One plate inside a servo holds the motor and potentiometer below it and the gears above. Datum: case centre, Z = 0 where the upper cover presses on the plate's corners; sizes in mm, axes on Y = 0.

- It sits in an opening of 37.6 x 17.6, floor at Z = -3.5, and centres the cover, which has the same inside plan less its corner bosses, which reach 1.9 from the screws' axes. 2 mm screws pass at X = ±17.6, Y = ±7.6.
- Motor at X = 9.25: face at -3.5, nose 4 x 0.8, M1.6 threads at Y = ±5.5, pinion 3.22 across up to Z = 0.8.
- Potentiometer at X = -10: body 13 x 5, collar 4.6 x 2, shaft 3, tab 6 wide toward -X.
- Output bearing 6 x 10 x 2.5 at X = -10, from Z = 1.2, held by its bore with 0.12 float: 350 N.
- Bush 7.04 x 1.9 at X = 1, from Z = -2.7: 180 N.
- Pin 2 across at X = 10.2, from Z = 1.8 up: 50 N. A gear with a 7.4 bore turns round its support and needs Z = 5.05 upward.
- A wheel 14.37 across at X = 1, Z = -0.6 to 0.6, drops in from above and meshes with the motor pinion.
- Centres within 0.02, the motor's 0.03. 50,000 a year.

So many seats in one piece call for moulding. PA6-GF30 carries the loads, and the seats are milled afterwards because a plain mould doesn't hold 0.02.

The deck is a tray with a 1.5 floor. Its lip rises 0.8 into the cover and centres it. The output bearing slides on a hollow boss of 5.99, through which the potentiometer's shaft passes. At the boss's shoulder, 350 N acting 1.4 away gives about 25 MPa. Three ribs stay its pedestal.

The end pin can't reach the floor, since the motor pinion is in the way. A tower 6.8 across bridges the pinion and holds the pin 3.2 deep. Its flat, 1.9 from the pin's axis, lets the 14.37 wheel drop past with about 0.1 to spare, and opens the pinion's room so the teeth can meet.

Underneath, a ring 3 deep locates the potentiometer and is open for its tab. One screw boss ends 0.1 short of its rear face, so the screw's head clamps it.

CAD program (build123d, mm):

```python
"""Gear deck."""

import math
from build123d import *

DRAFT = 0.5
SCREW_X, SCREW_Y = 17.6, 7.6
SCREW_HOLE = 2.3
SCREW_PILOT = 1.7
POST_R = 1.9
LEAD_IN = 0.3  # chamfer on whatever enters a fit
ROOT_R = 0.4  # where a moulded wall meets its floor
FIRST_CENTRES = 8.25
MIDDLE_CENTRES = 9.2
LAST_CENTRES = 11
OUTPUT_X = -10
CENTRE_X = OUTPUT_X + LAST_CENTRES
END_X = CENTRE_X + MIDDLE_CENTRES
MOTOR_X = CENTRE_X + FIRST_CENTRES
END_FLOAT, WHEEL_GAP = 0.05, 0.4  # at each pinion's end, and between the wheels
WHEEL_1_W, WHEEL_2_W, WHEEL_3_W, OUTPUT_W = 1.2, 1.4, 2.5, 4
STUB_PROUD = 0.15
EDGE = 0.1  # small allowance on faces, walls and clearances
PIN_D = 2
END_PIN_L = 9.8
PIN_END_PLAY = 0.15
CENTRE_SEAT = 7
BUSH_L = 1.9
DECK_BUSH_Z = -2.7
BELL_H = 5.7
BELL_WEB = 1.5
WHEEL_1_Z = DECK_BUSH_Z + BUSH_L + END_FLOAT + STUB_PROUD
WHEEL_2_Z = WHEEL_1_Z + WHEEL_1_W + WHEEL_GAP
OUTPUT_Z = WHEEL_2_Z + WHEEL_2_W + WHEEL_GAP
WHEEL_3_Z = OUTPUT_Z + OUTPUT_W + WHEEL_GAP - END_FLOAT
COVER_BUSH_Z = WHEEL_3_Z + WHEEL_3_W + STUB_PROUD + END_FLOAT
END_PIN_Z = COVER_BUSH_Z + BUSH_L - PIN_END_PLAY - END_PIN_L
LOWER_BEARING, LOWER_BEARING_Z = (6, 10, 2.5), 1.2  # MR106, open
BEARING_PLAY = 0.12  # the output's end float, drawn under the lower bearing
BOSS_D = LOWER_BEARING[0] - 0.01
SEAT_BOSS_WALL = 1.2
DECK_H = 3.5
REBATE_L = 37.6
REBATE_W = 17.6
SPIGOT_PLAY, LIP_T = 0.05, 0.9
DECK_Z, DECK_T, DECK_LIP_H, DECK_LIP_T = -DECK_H, 1.5, 0.8, 0.8
DECK_TOP = DECK_Z + DECK_T
TOWER_D, TOWER_FLAT, PINION_ROOM_D, PINION_ROOM_Z = 6.8, 1.9, 3.6, 1
TOWER_TOP = WHEEL_2_Z + BELL_H - BELL_WEB - STUB_PROUD - END_FLOAT
MOTOR_PILOT_D, MOTOR_PILOT_DEPTH = 4.01, 1
PEDESTAL_D, PEDESTAL_TOP, SEAT_SHOULDER_D, DECK_RIB_T, RIB_BLEND = 7.4, 0.8, 6.9, 1.5, 3
CORNER_FACE_R = POST_R + LEAD_IN + EDGE
POT_POCKET_H = 3
POT_SCREW_R = 8.3
POT_SCREW_ANGLE = 40
POT_SCREW_L = 5
SPOT_FACE_D, SPOT_FACE = 3.6, 0.2  # under the motor screws' heads
GATE_POST_D = 2.6  # takes the mould's gate, whose stub would foul the rebate anywhere on the rim
MOTOR_SCREW_Y = 5.5
MOTOR_SCREW_HOLE = 1.8
POT_D, POT_H, POT_COLLAR_D, POT_COLLAR_H, POT_SHAFT_D = 13, 5, 4.6, 2, 3
POT_TAB_W = 6
POT_PLAY = 0.1
POT_BOSS_Z = DECK_Z - POT_H + POT_PLAY  # the screw's boss ends short, so that the head clamps the potentiometer
UP = (Align.CENTER, Align.CENTER, Align.MIN)
DOWN = (Align.CENTER, Align.CENTER, Align.MAX)
FLIP = Rot(X=180)
POT_SCREW_AT = (OUTPUT_X + POT_SCREW_R * math.cos(math.radians(POT_SCREW_ANGLE)), POT_SCREW_R * math.sin(math.radians(POT_SCREW_ANGLE)))
GATE_POST_AT = (POT_SCREW_AT[0], -POT_SCREW_AT[1])


def level(z):
    return Plane.XY.offset(z)


def turned(*points):
    """A half section in the XZ plane from (diameter, z) points."""
    with BuildSketch(Plane.XZ) as section:
        Polygon(*[(d / 2, z) for d, z in points], align=None)
    return section.sketch


def tapered(plan, z_from, z_to, angle=DRAFT):
    """A plan extruded from one level to another, its walls leaning in by the draft (out, if negative)."""
    with BuildPart() as part:
        with BuildSketch(level(z_from)):
            add(plan)
        extrude(amount=z_to - z_from)
        walls = part.faces().filter_by(lambda face: abs(face.normal_at().Z) < 0.01)
        draft(walls, Plane((0, 0, z_from), z_dir=(0, 0, z_to - z_from)), angle)
    return part.part


def disc(d, x=0.0, y=0.0):
    with BuildSketch() as plan:
        with Locations((x, y)):
            Circle(d / 2)
    return plan.sketch


def blind_seat(d, depth):
    """A blind hole from z = 0 up, with a lead-in at its mouth."""
    with BuildPart() as part:
        revolve(turned((0, 0), (d + 2 * LEAD_IN, 0), (d, LEAD_IN), (d, depth), (0, depth)), Axis.Z)
    return part.part


def corners(radius, reach=4):
    """The four corners of the case, each out from a round of this radius about its screw."""
    with BuildSketch() as plan:
        with GridLocations(2 * SCREW_X + reach, 2 * SCREW_Y + reach, 2, 2):
            RectangleRounded(reach + 2 * radius, reach + 2 * radius, radius)
    return plan.sketch


def spigot(inset=0.0):
    """What enters a rebate of the middle case, notched round the screws; with an inset, the inside of its lip."""
    with BuildSketch() as plan:
        Rectangle(REBATE_L - 2 * (SPIGOT_PLAY + inset), REBATE_W - 2 * (SPIGOT_PLAY + inset))
        add(corners(SCREW_HOLE / 2 + SPIGOT_PLAY + inset), mode=Mode.SUBTRACT)
    return plan.sketch


def is_corner(edges, vertex):
    """Whether the outline turns sharply at this vertex."""
    ways = [edge % end for edge in edges for end in (0, 1) if (edge @ end - Vector(vertex)).length < 0.001]
    return abs(ways[0].dot(ways[1])) < 0.99


def bearing_boss():
    bore, width = BOSS_D, LOWER_BEARING[2]
    shoulder, top = LOWER_BEARING_Z - BEARING_PLAY, LOWER_BEARING_Z + width - BEARING_PLAY
    with BuildPart() as part:
        revolve(turned((0, PEDESTAL_TOP), (SEAT_SHOULDER_D, PEDESTAL_TOP), (SEAT_SHOULDER_D, shoulder), (bore, shoulder),
                       (bore, top - LEAD_IN), (bore - LEAD_IN, top), (0, top)), Axis.Z)
    return part.part


def pot_shaft_way():
    collar, shaft, top = POT_COLLAR_D + POT_PLAY, POT_SHAFT_D + 2 * POT_PLAY, LOWER_BEARING_Z + LOWER_BEARING[2] - BEARING_PLAY
    collar_top = DECK_Z + POT_COLLAR_H + LEAD_IN
    with BuildPart() as part:
        revolve(turned((0, DECK_Z), (collar + EDGE, DECK_Z), (collar, collar_top), (shaft + EDGE, collar_top + 0.7), (shaft, top), (0, top)), Axis.Z)
    return part.part


pocket_d = POT_D + POT_PLAY
with BuildPart() as part:
    # a tray, whose lip enters the gear cover between its corner bosses
    add(tapered(spigot(), DECK_Z + LEAD_IN, DECK_LIP_H))
    chamfer(part.edges().group_by(Axis.Z)[-1], LEAD_IN)
    add(tapered(spigot(), DECK_Z + LEAD_IN, DECK_Z, 30))
    add(tapered(spigot(DECK_LIP_T), DECK_TOP, DECK_LIP_H, -DRAFT), mode=Mode.SUBTRACT)
    fillet(part.edges().filter_by_position(Axis.Z, DECK_TOP - 0.01, DECK_TOP + 0.01), ROOT_R)
    extrude(corners(CORNER_FACE_R), amount=DECK_LIP_H, mode=Mode.SUBTRACT)
    # the lower bearing's boss, on a pedestal that three ribs stay
    with BuildSketch(mode=Mode.PRIVATE) as pedestal:
        Circle(PEDESTAL_D / 2)
        Rectangle(DECK_RIB_T, REBATE_W - LIP_T)
        Rectangle(REBATE_L / 2 + OUTPUT_X - LIP_T / 2, DECK_RIB_T, align=(Align.MAX, Align.CENTER))
        fillet([vertex for vertex in pedestal.vertices() if Vector(vertex).length < PEDESTAL_D / 2 + EDGE and is_corner(pedestal.edges(), vertex)], RIB_BLEND)
    with Locations((OUTPUT_X, 0)):
        add(tapered(pedestal.sketch, DECK_TOP, PEDESTAL_TOP))
        add(bearing_boss())
    # the boss for the centre pin's bush
    add(tapered(disc(CENTRE_SEAT + 2 * SEAT_BOSS_WALL, CENTRE_X), DECK_TOP, DECK_BUSH_Z + BUSH_L - EDGE, 2 * DRAFT))
    with Locations(Pos(CENTRE_X, 0, DECK_BUSH_Z + BUSH_L - EDGE) * FLIP):
        add(blind_seat(CENTRE_SEAT, BUSH_L - EDGE), mode=Mode.SUBTRACT)
    # the end pin's tower over the motor pinion, flat on the side where wheel 1 drops past
    with BuildSketch(mode=Mode.PRIVATE) as tower:
        with Locations((END_X, 0)):
            Circle(TOWER_D / 2)
        with Locations((END_X - TOWER_FLAT, 0)):
            Rectangle(TOWER_D, TOWER_D, align=(Align.MAX, Align.CENTER), mode=Mode.SUBTRACT)
    add(tapered(tower.sketch, DECK_TOP, TOWER_TOP, 2 * DRAFT))
    with Locations(Pos(END_X, 0, TOWER_TOP) * FLIP):
        add(blind_seat(PIN_D, TOWER_TOP - END_PIN_Z), mode=Mode.SUBTRACT)
    with Locations((MOTOR_X, 0, DECK_Z)):
        Cylinder(PINION_ROOM_D / 2, PINION_ROOM_Z - DECK_Z, align=UP, mode=Mode.SUBTRACT)
        add(blind_seat(MOTOR_PILOT_D, MOTOR_PILOT_DEPTH), mode=Mode.SUBTRACT)
        with GridLocations(0, 2 * MOTOR_SCREW_Y, 1, 2):
            Cylinder(MOTOR_SCREW_HOLE / 2, DECK_T, align=UP, mode=Mode.SUBTRACT)
    with Locations((MOTOR_X, -MOTOR_SCREW_Y, DECK_TOP), (MOTOR_X, MOTOR_SCREW_Y, DECK_TOP)):
        Cylinder(SPOT_FACE_D / 2, SPOT_FACE, align=DOWN, mode=Mode.SUBTRACT)
    # underneath: the potentiometer's pocket, open for its tab, its screw's boss and the gate's post
    with BuildSketch(mode=Mode.PRIVATE) as ring:
        with Locations((OUTPUT_X, 0)):
            Circle(pocket_d / 2 + LIP_T + EDGE)
            Rectangle(POT_D, POT_TAB_W + POT_PLAY, align=(Align.MAX, Align.CENTER), mode=Mode.SUBTRACT)
    add(tapered(ring.sketch, DECK_Z, DECK_Z - POT_POCKET_H))
    add(tapered(disc(2 * (POST_R + EDGE), *POT_SCREW_AT), DECK_Z, POT_BOSS_Z))
    add(tapered(disc(GATE_POST_D, *GATE_POST_AT), DECK_Z, POT_BOSS_Z))
    add(tapered(disc(pocket_d, OUTPUT_X), DECK_Z, DECK_Z - POT_H, -DRAFT), mode=Mode.SUBTRACT)
    with Locations((*POT_SCREW_AT, DECK_Z - POT_H)):
        Cylinder(SCREW_PILOT / 2, POT_SCREW_L + 0.5, align=UP, mode=Mode.SUBTRACT)
    with Locations((OUTPUT_X, 0)):
        add(pot_shaft_way(), mode=Mode.SUBTRACT)

result = part.part
```
